Design the piece that joins two folding propeller blades to a motor. Datum: rotor axis, z = 0 on top of the motor's 38 mm boss.

From the boss a 16 mm shaft head stands up 2 mm, and four M3 threads lie on a 31 mm circle. Level with the boss, a plastic fan cap surrounds it out to 113 mm. The cap must carry no load.

The blades pivot 36 mm either side of the axis. Their roots are 28 mm wide with round ends, and 8 mm thick, with a 0.5 mm washer above and below. Each turns on a steel bush, 9.3 mm long, which stands on your part and is clamped by an M5 screw from a separate bar above. The bar is 22 mm wide and 5 mm thick, and has 6 mm holes for screw heads over the two M3 threads in line with the pivots. A 15 x 2 mm O-ring under the lower washer is to press the root up and give some friction. Stop the blades a little past 90 degrees each way.

At 4,400 rpm each blade pulls 4.4 kN, shared equally with the bar. Motor torque peaks at 5.2 N m. Spray and dust. 1,200 a year.

The hub takes half of each blade's pull, 2.2 kN, and must run true, so I mill it from 6061 and anodise it.

Two ears, 22 mm wide and 8.2 mm thick, reach out to the pivots, where M5 threads take the screws. Beside a thread and its ring groove about 132 mm² remains, which gives 17 MPa of plain tension. The pull enters at the ear's top face, though, 4.3 mm above the middle of that section, and bends it: 9.5 N m over 160 mm³ adds about 59 MPa. The sum, 76 MPa, is under a third of the 275 MPa at which 6061-T6 yields.

Between the blades a pedestal rises 9.3 mm above the ears, level with the bushes, so the bar lies flat on both. Its ends stand 0.3 mm clear of the round roots, and a blade's straight flank meets them at about 91.5 degrees.

The O-ring groove is 2.7 mm wide and 1.4 mm deep. With 0.3 mm of end play above it, the 2 mm ring is squeezed by 15%.

Underneath, a 16 mm recess, 2.5 mm deep, centres the hub on the shaft head. Only a 37 mm land touches the boss. Outside it the face is relieved by 0.3 mm, so the four M3 screws clamp metal and never the fan cap.

The model, in CadQuery:

```python
"""Hub."""

import math
import cadquery as cq

LEAD_IN = 0.5
CLEAR = {2: 2.4, 3: 3.4, 4: 4.5, 5: 5.5}
BELL_BOSS = 38
SHAFT_HEAD = (16, 49, 53)
FAN_TOP = 51
PIVOT_R = 36
HUB_D, HUB_FLANGE, HUB_EAR, HUB_SCREW_R, HUB_BLEND, HUB_EYE = 44, 3, 8.5, 15.5, 4, 6
HUB_PILOT = SHAFT_HEAD[2] - FAN_TOP + 0.5
HUB_LAND, HUB_RELIEF = BELL_BOSS - 1, 0.3  # the hub stands on the bell's boss and clear of the fan cap, so its screws clamp metal only
BAR_W = 22
ROOT_W = 28
ROOT_T = 8
ROOT_PLAY = 0.3
WASHER = (BAR_W, 0.5)
ROOT_END_PLAY = 0.3
DAMPER, DAMPER_GROOVE = (15, 2), (2.7, 1.4)  # an O-ring in the hub holds the root up flat on the bar, as the lift does, with 0.2 N m of friction
ROOT_GAP = ROOT_T + 2 * WASHER[1] + ROOT_END_PLAY


def on_circle(radius, angles):
    return [(radius * math.cos(math.radians(a)), radius * math.sin(math.radians(a))) for a in angles]


def seat(d, depth):
    """A flat-bottomed bore going up from z = 0, with its lead-in."""
    return (
        cq.Workplane("XZ")
        .polyline([(0, 0), (d / 2 + LEAD_IN, 0), (d / 2, LEAD_IN), (d / 2, depth), (0, depth)])
        .close()
        .revolve(360, (0, 0), (0, 1))
    )


def ring(outside, inside, height):
    return cq.Workplane("XY").circle(outside / 2).circle(inside / 2).extrude(height)


HUB_SCREWS = on_circle(HUB_SCREW_R, (0, 180, 90, 270))
PEDESTAL = PIVOT_R - ROOT_W / 2 - ROOT_PLAY  # its ends stop the folded blades
PIVOTS = [(-PIVOT_R, 0), (PIVOT_R, 0)]


def bar(height):
    return cq.Workplane("XY").slot2D(2 * PIVOT_R + BAR_W, BAR_W).extrude(height)


flange = (
    bar(HUB_FLANGE)
    .union(cq.Workplane("XY").circle(HUB_D / 2).extrude(HUB_FLANGE))
    .edges("|Z")
    .filter(lambda e: abs(e.Center().y) > 1 and abs(e.Center().x) < HUB_D / 2)
    .fillet(HUB_BLEND)
)

hub = (
    flange
    .union(bar(HUB_EAR))
    .union(cq.Workplane("XY").box(2 * PEDESTAL, BAR_W, HUB_EAR + ROOT_GAP, centered=(True, True, False)))
    .cut(ring(2 * (PIVOT_R + BAR_W), HUB_LAND, HUB_RELIEF))
)

holes = (
    cq.Workplane("XY")
    .circle(HUB_EYE / 2)
    .pushPoints(HUB_SCREWS)
    .circle(CLEAR[3] / 2)
    .extrude(HUB_EAR + ROOT_GAP)
)
pivot_holes = cq.Workplane("XY").pushPoints(PIVOTS).circle(5 / 2).extrude(HUB_EAR + ROOT_GAP)
hub = hub.cut(holes).cut(pivot_holes)

groove = ring(sum(DAMPER) + DAMPER_GROOVE[0], sum(DAMPER) - DAMPER_GROOVE[0], DAMPER_GROOVE[1])
for x, y in PIVOTS:
    hub = hub.cut(groove.translate((x, y, HUB_EAR - DAMPER_GROOVE[1])))

result = hub.cut(seat(SHAFT_HEAD[0], HUB_PILOT))
```
